The front panel of a benchtop vacuum drying oven carries half of its stainless chamber's 32 kg, shelf loaded, and a 5 kg door, but no air load; 400 are needed a year. Measured from the chamber's axis in mm, the chamber is 264 square outside with R12 corners, comes through the panel at up to 200 °C, and hangs on insulating washers by M4 screws at (±97.5, ±146.5) and (±146.5, ±97.5); hinge blocks take M6 screws at x −180, heights −196, −138, 83 and 141, into a bar behind, 11.1 tube unions pass at x ±153, height −179, a plate has 2.4 rivets at x 115.5 and 195.5, height 174, and the door's magnet lands at x 146 to 152. The sides, 423 apart, are fixed at heights −182, −65, 52 and 169, base and deck, 419 apart, at x ±64 and ±192, all 10 behind the face.

Two things decide this panel: a hot chamber that grows, and a magnet that needs something to hold. The magnet rules out 304 stainless, so I use 1.5 mm DC01 steel, laser-cut, folded and enamelled.

The opening is 266 mm square, 1 mm clear of the chamber all round. At 200 °C the chamber's side moves out by 132 × 17e-6 × 175 = 0.4 mm, so it still doesn't touch the panel and heat it directly.

The eight chamber screws lie 176 mm from the axis and move by 176 × 17e-6 × 175 = 0.5 mm. Their holes are 5.2 mm, which gives an M4 screw 0.6 mm each way. The weight is small: 32 × 9.81 / 2 / 8 = 20 N a screw.

The opening leaves strips only 76 to 79 mm wide. Flanges 18 mm deep on all four edges stiffen them, and their 2.7 mm holes take the tapping screws from sides, base and deck. The hinge holes are plain, 6.6 mm, as the bar behind has the threads.

The part in build123d (millimetres):

```python
"""Front panel."""

from build123d import *

WIDTH = 426
FOOT_H, DECK_Z = 5, 427
MID_Z = (FOOT_H + DECK_Z) / 2  # axis of chamber and door
SHEET = 1.5  # bent at a radius of one thickness
FLANGE = 18
INNER_W = WIDTH - 2 * SHEET
FLOOR_Z = FOOT_H + SHEET
CEILING_Z = DECK_Z - SHEET
SEAM = 10  # screw line from a folded panel's face
PILOT = 2.7
M6_CLEAR = 6.6
SEAM_X = (-192, -64, 64, 192)
SEAM_Z = (34, 151, 268, 385)
WARNING_AT = (155.5, 390)
RIVETS, RIVET_HOLE = [(-40, 0), (40, 0)], 2.5  # in the warning plate
BORE, WALL, CORNER_R = 254, 5, 7  # full vacuum: 70 MPa in the stiffened walls and 90 at the flange; they yield at 205 cold and 140 at 220 C
OUTSIDE = BORE + 2 * WALL
PANEL_GAP = 1
BREAK_HOLE = 5.2
COLLAR_A, COLLAR_B = 97.5, 146.5
COLLAR_HOLES = [(i * u, k * v) for u, v in ((COLLAR_A, COLLAR_B), (COLLAR_B, COLLAR_A)) for i in (-1, 1) for k in (-1, 1)]
HINGE_X = -180
HINGE_Z = (49, 328)
BLOCK_PITCH = 58
BLOCK_HOLES = [(0, k * BLOCK_PITCH / 2) for k in (-1, 1)]
HINGE_SCREW_Z = [z + up for z in HINGE_Z for _, up in BLOCK_HOLES]
BULKHEAD_X = 153
BULKHEAD_Z = 37
BULKHEAD_HOLE = 11.5
UP = (Align.CENTER, Align.CENTER, Align.MIN)
CUT = Mode.SUBTRACT


def disc(d, z0, z1, at=((0, 0),), mode=Mode.ADD):
    with Locations(*[(x, y, z0) for x, y in at]):
        Cylinder(d / 2, z1 - z0, align=UP, mode=mode)


def bore(d, z0, z1, at=((0, 0),)):
    disc(d, z0, z1, at, CUT)


def block(w, h, z0, z1, at=((0, 0),), mode=Mode.ADD):
    with Locations(*[(x, y, z0) for x, y in at]):
        Box(w, h, z1 - z0, align=UP, mode=mode)


def drill(d, depth, way, points):
    with Locations(*[Plane(p, z_dir=way).location for p in points]):
        Cylinder(d / 2, depth, align=UP, mode=CUT)


def fold(edge, out, length, height, t=SHEET, way=1):
    """A flange and its bend. edge: the middle of the outer corner; out: the way it faces; way: up or down along z."""
    side = Plane(edge, x_dir=out, z_dir=Vector(out).cross(Vector(0, 0, way)))
    with BuildSketch(side) as section:
        with Locations((-2 * t, 2 * t)):
            Circle(2 * t)
            Circle(t, mode=CUT)
            Rectangle(2 * t, 2 * t, align=(Align.MIN, Align.MAX), mode=Mode.INTERSECT)
        with Locations((0, 2 * t)):
            Rectangle(t, height - 2 * t, align=(Align.MAX, Align.MIN))
    extrude(section.sketch, amount=length / 2, both=True)


def pan(h, top_x, side_y, bottom_x=(), foot=FLANGE):
    """A panel between the cabinet's sides: its face on z = 0, four flanges down with their pilot holes."""
    flat_w, flat_h = INNER_W - 4 * SHEET, h - 4 * SHEET
    block(flat_w, flat_h, -SHEET, 0)
    for s in (-1, 1):
        fold((s * INNER_W / 2, 0, 0), (s, 0, 0), flat_h, FLANGE, way=-1)
        fold((0, s * h / 2, 0), (0, s, 0), flat_w, FLANGE if s > 0 else foot, way=-1)
        drill(PILOT, SHEET, (-s, 0, 0), [(s * INNER_W / 2, y, -SEAM) for y in side_y])
    drill(PILOT, SHEET, (0, -1, 0), [(x, h / 2, -SEAM) for x in top_x])
    if bottom_x:
        drill(PILOT, SHEET, (0, 1, 0), [(x, -h / 2, -SEAM) for x in bottom_x])


def rounded(w, h, r, z0, z1, at=((0, 0),), mode=Mode.ADD):
    with BuildSketch(Plane.XY.offset(z0)) as outline:
        with Locations(*at):
            RectangleRounded(w, h, r)
    extrude(outline.sketch, amount=z1 - z0, mode=mode)


def chamber_outline(gap, z0, z1, mode=Mode.ADD):
    """The outside of the chamber, larger by a gap all round."""
    rounded(OUTSIDE + 2 * gap, OUTSIDE + 2 * gap, CORNER_R + WALL + gap, z0, z1, mode=mode)


def on_wall(at):
    """A place (x, z) of the cabinet, from the chamber's axis."""
    return at[0], at[1] - MID_Z


with BuildPart() as panel:
    pan(CEILING_Z - FLOOR_Z, SEAM_X, [z - MID_Z for z in SEAM_Z], SEAM_X)
    chamber_outline(PANEL_GAP, -SHEET, 0, CUT)
    bore(BREAK_HOLE, -SHEET, 0, COLLAR_HOLES)
    bore(M6_CLEAR, -SHEET, 0, [on_wall((HINGE_X, z)) for z in HINGE_SCREW_Z])
    bore(BULKHEAD_HOLE, -SHEET, 0, [on_wall((s * BULKHEAD_X, BULKHEAD_Z)) for s in (-1, 1)])
    with Locations(on_wall(WARNING_AT)):
        bore(RIVET_HOLE, -SHEET, 0, RIVETS)

result = panel.part
```
